A chuck's front end needs a cover that turns with the spindle at 3,500 rpm, holds the front bearing's inner ring in place and keeps chips and coolant off the stationary ring behind it. Measure from the front face of the neck, forward positive.

The neck is 44.995 mm in diameter, with four M3 threads, 7 mm deep, on a 37 mm circle. The bearing's inner ring, 49 mm outside, ends at −3; a shim of about 0.5 mm, picked at assembly, lies on it. The stationary ring has a 63 mm lip up to −3 and a 69 mm shoulder at −5. Nothing may touch it.

A 29 mm sleeve slides out through the middle and stands at +7 when drawn back; the cover must stay behind that. Users also want M4 threads in the front for a work stop or guard. We build 800 a year.

The cap carries little load, so I turn it from 70 mm C45 round bar and blacken it; stock hollow bar of that size has too wide a bore. Face and cone get a fine cut, as they are what the user sees.

It centres on the neck with a 45.025 mm pilot. Its underside stands at −2.5 mm and presses the shim on the inner ring. Picking the shim takes out the end play without relying on tight depths.

The skirt has a 64 mm bore and ends at −4.5 mm. That leaves 0.5 mm round the lip and 0.5 mm above the shoulder, a labyrinth that never touches. Outside it is 67 mm, then a cone at 30° to the face runs in to a 47 mm face at +5 mm and throws coolant outwards. The 29.3 mm bore clears the sleeve by 0.15 mm a side.

Four M3 x 8 screws sit in 3.2 mm recesses, which leaves 6.2 mm of thread in the neck. Four M4 threads lie between them.

CAD program (build123d, mm):

```python
"""Nose cap. The conical cap that sets the bearings and throws chips and coolant off the air ring.

Heights are measured from the chuck's mounting face, forward positive; the neck's front face is at z = 71.
"""

import math
from build123d import *

BREAK = 0.3  # chamfer of holes and small edges
DRILL_ANGLE = 118
CLEARANCE = {3: 3.4, 4: 4.5, 5: 5.5}
SLEEVE_D = 29
PILOT_PLAY = 0.03
BEARING_BORE = 45
BEARING_WIDTH = 7
FRONT_BEARING = 61
BEARING_TOP = FRONT_BEARING + BEARING_WIDTH
BEARING_PRESS = 0.005  # here, how far the neck's front end stays under the bearing's bore
JOURNAL_D = BEARING_BORE - BEARING_PRESS  # the neck's front end, on which the cap centres
NECK_TOP = 71
SHIM = 0.5
RING_TOP = 66
LIP_D, MAZE_GAP = 63, 0.5  # labyrinth: the ring's lip runs in the cap's skirt
SKIRT_BORE = LIP_D + 2 * MAZE_GAP
CAP_D, FACE_D, FACE_Z, CONE_ANGLE = 67, 47, 76, 30
CONE_FOOT = FACE_Z - (CAP_D - FACE_D) / 2 * math.tan(math.radians(CONE_ANGLE))
CAP_BORE, CAP_BOTTOM = SLEEVE_D + 0.3, RING_TOP + MAZE_GAP
CAP_UNDERSIDE, CAP_PILOT_D = BEARING_TOP + SHIM, JOURNAL_D + PILOT_PLAY
NOSE_SCREW = 3
NOSE_CIRCLE, NOSE_TURN, NOSE_SINK_D, NOSE_SINK = 37, -15, 6, 3.2
STOP_THREAD = 4  # open holes between the screws, for a work stop or a guard


def half_section(*points):
    """The half section of a round piece, from its corners as (diameter, height)."""
    with BuildSketch(Plane.XZ) as section:
        with BuildLine():
            Polyline(*[(d / 2, z) for d, z in points], close=True)
        make_face()
    return section.sketch


def point_length(d):
    """How far a drill's point reaches beyond its full diameter."""
    return d / 2 / math.tan(math.radians(DRILL_ANGLE / 2))


def hole(*steps, mouth=0):
    """A drilled hole that goes down from z = 0 in steps of (diameter, depth), with a chamfer at its mouth."""
    first, (last, end) = steps[0][0], steps[-1]
    corners, top = [(0, 0), (first + 2 * mouth, 0)], mouth
    for d, depth in steps:
        corners += [(d, -top), (d, -depth)]
        top = depth
    with BuildPart() as tool:
        revolve(half_section(*dict.fromkeys(corners), (0, -end - point_length(last))), Axis.Z)
    return tool.part


def around(circle, z, turn, count, down=False):
    """Places on a pitch circle, looking up the bore or down it."""
    return [Rot(0, 0, turn + 360 * i / count) * Pos(circle / 2, 0, z) * Rot(180 * down, 0, 0) for i in range(count)]


with BuildPart() as cap:
    revolve(half_section(
        (CAP_BORE, NECK_TOP), (CAP_PILOT_D, NECK_TOP), (CAP_PILOT_D, CAP_UNDERSIDE + BREAK), (CAP_PILOT_D + 2 * BREAK, CAP_UNDERSIDE),
        (SKIRT_BORE, CAP_UNDERSIDE), (SKIRT_BORE, CAP_BOTTOM), (CAP_D - 2 * BREAK, CAP_BOTTOM), (CAP_D, CAP_BOTTOM + BREAK), (CAP_D, CONE_FOOT),
        (FACE_D, FACE_Z), (CAP_BORE + 2 * BREAK, FACE_Z), (CAP_BORE, FACE_Z - BREAK)), Axis.Z)
    with Locations(*around(NOSE_CIRCLE, FACE_Z, NOSE_TURN, 4)):
        add(hole((NOSE_SINK_D, NOSE_SINK), (CLEARANCE[NOSE_SCREW], FACE_Z - NECK_TOP), mouth=BREAK / 2), mode=Mode.SUBTRACT)
    with Locations(*around(NOSE_CIRCLE, FACE_Z, NOSE_TURN + 45, 4)):
        add(hole((STOP_THREAD, FACE_Z - NECK_TOP), mouth=BREAK / 2), mode=Mode.SUBTRACT)

result = cap.part
```
